Before the output of a mini servo comes the most heavily loaded pinion of the train, which presses with 42 N at stall on an output wheel of 31 teeth, module 0.4, 20 degrees, shifted by −0.5, at 8.8 mm. With heights from the gear that it rests on, the output wheel's teeth lie between 0.15 and 2.55 mm, a 1.5 mm thick wheel with a 4.4 mm bore has to be carried from 2.95 mm up, and a 2.22 mm bush limits the top at 4.75 mm, where 0.2 mm must stay free. It is bonded onto a bronze liner of 2.98 mm, 4.55 mm long, that turns on a fixed pin at up to 500 rpm, in grease; a year takes 30,000.

With 8.8 mm between centres at module 0.4, the pinion has 44 − 31 = 13 teeth. Each works 2.4 times as often as a tooth of the output wheel, at about 146 MPa (42 N over 2.4 mm, form factor 0.3). That calls for alloy steel: turned, hobbed, then hardened and ground.

A shift of +0.5 thickens the roots and avoids undercut. The outside is held to 6.35 mm, which keeps a tip land of 0.15 mm. The teeth are 2.95 mm long, longer than the mating face at both ends.

A 4.42 mm spigot goes through the carried wheel with 0.02 mm of press, and stands out 0.1 mm, level with the liner's end. The liner takes the thrust, as the bush is smaller than the pinion's bore. The whole piece is 4.55 mm long, so the bush keeps its 0.2 mm.

The bore is 3.0 mm, a slip fit that leaves 0.02 mm for the bond. The wheel goes on before the liner, and its press closes the bore by about 0.012 mm at the spigot; 0.008 mm stays there, so the liner isn't squeezed. The spigot's wall is 0.71 mm.

The part in FreeCAD (millimetres):

```python
"""Third pinion, drawn upside down: z = 0 is the spigot's end, which lies 4.55 mm above the gear that the pinion rests on."""

import FreeCAD as App
import Part
from FreeCAD import Vector
from math import acos, cos, degrees, pi, radians, sin, tan


class Gear:
    def __init__(self, module, teeth, shift, outside, backlash):
        self.module = module
        self.teeth = teeth
        self.shift = shift
        self.outside = outside
        self.backlash = backlash


THIRD_PINION = Gear(0.4, 13, 0.5, 6.35, 0.015)
PRESSURE_ANGLE = 20
NOSE_H = 0.1
LEAD_IN = 0.1
PRESS = 0.02  # into the carried wheel
THIRD_WHEEL_B, THIRD_PINION_B, THIRD_SEAT_D = 1.5, 2.95, 4.4
LINER_D = 3.0


def polar(radius, angle):
    return Vector(radius * cos(radians(angle)), radius * sin(radians(angle)), 0)


def toothed(gear):
    """The outline of an involute gear, with a tooth on +X."""
    pitch, alpha = gear.module * gear.teeth / 2, radians(PRESSURE_ANGLE)
    base, tip = pitch * cos(alpha), gear.outside / 2
    root = pitch - gear.module * (1.25 - gear.shift)
    start = max(base, root)
    thickness = gear.module * (pi / 2 + 2 * gear.shift * tan(alpha)) - gear.backlash

    def half_angle(radius):
        roll = acos(min(base / radius, 1))
        return degrees(thickness / (2 * pitch) + tan(alpha) - alpha - tan(roll) + roll)

    step = 360 / gear.teeth
    tooth = []
    for side in (-1, 1):
        tooth.append(Part.Arc(*(polar(r, side * half_angle(r)) for r in (start, (start + tip) / 2, tip))).toShape())
        if root < start:
            tooth.append(Part.LineSegment(*(polar(r, side * half_angle(start)) for r in (root, start))).toShape())
    tooth.append(Part.Arc(*(polar(tip, side * half_angle(tip)) for side in (-1, 0, 1))).toShape())
    tooth.append(Part.Arc(*(polar(root, a) for a in (half_angle(start), step / 2, step - half_angle(start)))).toShape())
    edges = [edge.rotated(Vector(0, 0, 0), Vector(0, 0, 1), k * step) for k in range(gear.teeth) for edge in tooth]
    return Part.Face(Part.Wire(Part.sortEdges(edges)[0]))


def spigot_pinion(gear, face_width, spigot_d, seat_l):
    """A solid pinion that stands on its spigot."""
    radius, seat_z = spigot_d / 2, seat_l + NOSE_H
    lead_in = Part.makeCone(radius - LEAD_IN / 2, radius, LEAD_IN)
    spigot = Part.makeCylinder(radius, seat_z - LEAD_IN, Vector(0, 0, LEAD_IN))
    teeth = toothed(gear).translated(Vector(0, 0, seat_z)).extrude(Vector(0, 0, face_width))
    return lead_in.fuse(spigot).fuse(teeth).removeSplitter()


pinion = spigot_pinion(THIRD_PINION, THIRD_PINION_B, THIRD_SEAT_D + PRESS, THIRD_WHEEL_B)
bore = Part.makeCylinder(LINER_D / 2, NOSE_H + THIRD_WHEEL_B + THIRD_PINION_B + 2, Vector(0, 0, -1))

result = pinion.cut(bore)
Part.show(result)
```
